Three belt motors in a desktop robot are tightened by sliding them along slots in a plastic wall. Each motor has four M4 screws, and a nut element behind the wall must serve two of them. Datum: the midpoint between those two screws.

- Screws: 47.14 mm apart along the slide, each in a 4.5 mm slot. They reach 5 mm past the wall.
- Slide: 2 mm each way.
- Beside the screw line, the slot for the motor's pilot begins 4.37 mm to one side. A boss begins 4.68 mm to the other.
- At the lowest setting the turret's floor lies 28.35 mm below the datum.
- On two of the motors a jack screw presses on one end of the element along the slide and holds the pull of two belt runs at 40 N each.
- A single driver on the screw heads must be enough.
- Needed: 240 a year.

One bar with two threads replaces two loose nuts. It can't turn, so no spanner is needed behind the wall, and it moves with the motor.

Mild steel takes M4 threads directly, and 4 mm of thickness gives 5.7 turns at 0.7 mm pitch. The screws then stand 1 mm proud. The outline is cut by laser, the holes are drilled and tapped in a jig, and the bar is painted.

The length is 56 mm. Half of that is 28 mm, so at the lowest setting it clears the floor by 0.35 mm, and 4.4 mm remains beyond each hole centre. The width of 8 mm keeps the bar 0.37 mm off the pilot's slot, so both its long edges bear on plastic, and 0.68 mm off the boss.

The jack screw bears on the end face, 8 × 4 mm of steel, which 80 N doesn't mark. The corners are rounded by 1 mm.

CAD program (build123d, mm):

```python
"""Nut bar."""

import math
from functools import cache
from typing import NamedTuple
from build123d import *

SHOULDER_Z = 230


class Motor(NamedTuple):
    side: float
    length: float
    holes: float  # square of the screw holes
    hole: float
    deep: float
    pilot: float
    pilot_h: float
    corner: float
    shaft: float
    shaft_l: float
    flat: float  # depth of the shaft's flat


class Belt(NamedTuple):
    pitch: float
    width: float
    teeth: int
    wheel: int
    pinion: int
    land: float  # inside the pitch line
    back: float  # outside the pitch line
    tooth: tuple  # half width, depth
    groove: tuple

    def radius(self, teeth):
        return teeth * self.pitch / math.tau

    @property
    def centres(self):
        big, small = self.radius(self.wheel), self.radius(self.pinion)
        c = self.teeth * self.pitch / 4
        for _ in range(30):
            a = math.asin((big - small) / c)
            c = (self.teeth * self.pitch - math.pi * (big + small) - 2 * a * (big - small)) / (2 * math.cos(a))
        return c


NEMA23 = Motor(56.4, 56, 47.14, 5.1, 5, 38.1, 1.6, 2, 6.35, 21, 0.5)
SHOULDER_BELT = Belt(5, 9, 89, 72, 14, 0.572, 1.168, (1.6, 1.95), (1.85, 2.16))  # HTD 5M; each run is set to 40 N
BAR_W, BAR_L, BAR_T, BAR_CORNER = 8, 56, 4, 1
MOTOR_Y = 53
MOTOR_Z = SHOULDER_Z - SHOULDER_BELT.centres
X = Vector(1, 0, 0)
Y = Vector(0, 1, 0)
SIDES = (-1, 1)  # near, far


def facing(point, way, x_dir=None):
    """A place whose z axis points along way."""
    return Location(Plane(origin=point, z_dir=way, x_dir=x_dir))


def square(pitch):
    return [Pos(x * pitch / 2, y * pitch / 2) for x in SIDES for y in SIDES]


GROUND = Location()
SHOULDER_MOTORS = [facing((0, s * MOTOR_Y, MOTOR_Z), Y * -s, X) for s in SIDES]


class Screws(NamedTuple):
    """Like screws: their heads bear at the seats, their shanks point to -z, and their inserts begin at grip."""

    name: str
    frame: Location
    seats: list
    kind: str
    d: float
    length: float
    grip: float
    insert: float = 0

    @property
    def mouths(self):
        return [s * Pos(0, 0, -self.grip) for s in self.seats]


CAP = "ISO4762"
MOTOR_SEATS = [p * Pos(0, 0, -NEMA23.deep) * Rot(180, 0, 0) for p in square(NEMA23.holes)]
MOTOR_SCREWS = Screws("Shoulder motor", GROUND, [m * s for m in SHOULDER_MOTORS for s in MOTOR_SEATS], CAP, 4, 14, NEMA23.deep)


@cache
def make_nut_bar():
    """Takes two screws of a NEMA 23 behind its slots."""
    with BuildPart() as bar:
        with BuildSketch():
            RectangleRounded(BAR_W, BAR_L, BAR_CORNER)
            with GridLocations(0, NEMA23.holes, 1, 2):
                Circle(MOTOR_SCREWS.d / 2, mode=Mode.SUBTRACT)
        extrude(amount=BAR_T)
    return bar.part


result = make_nut_bar()
```
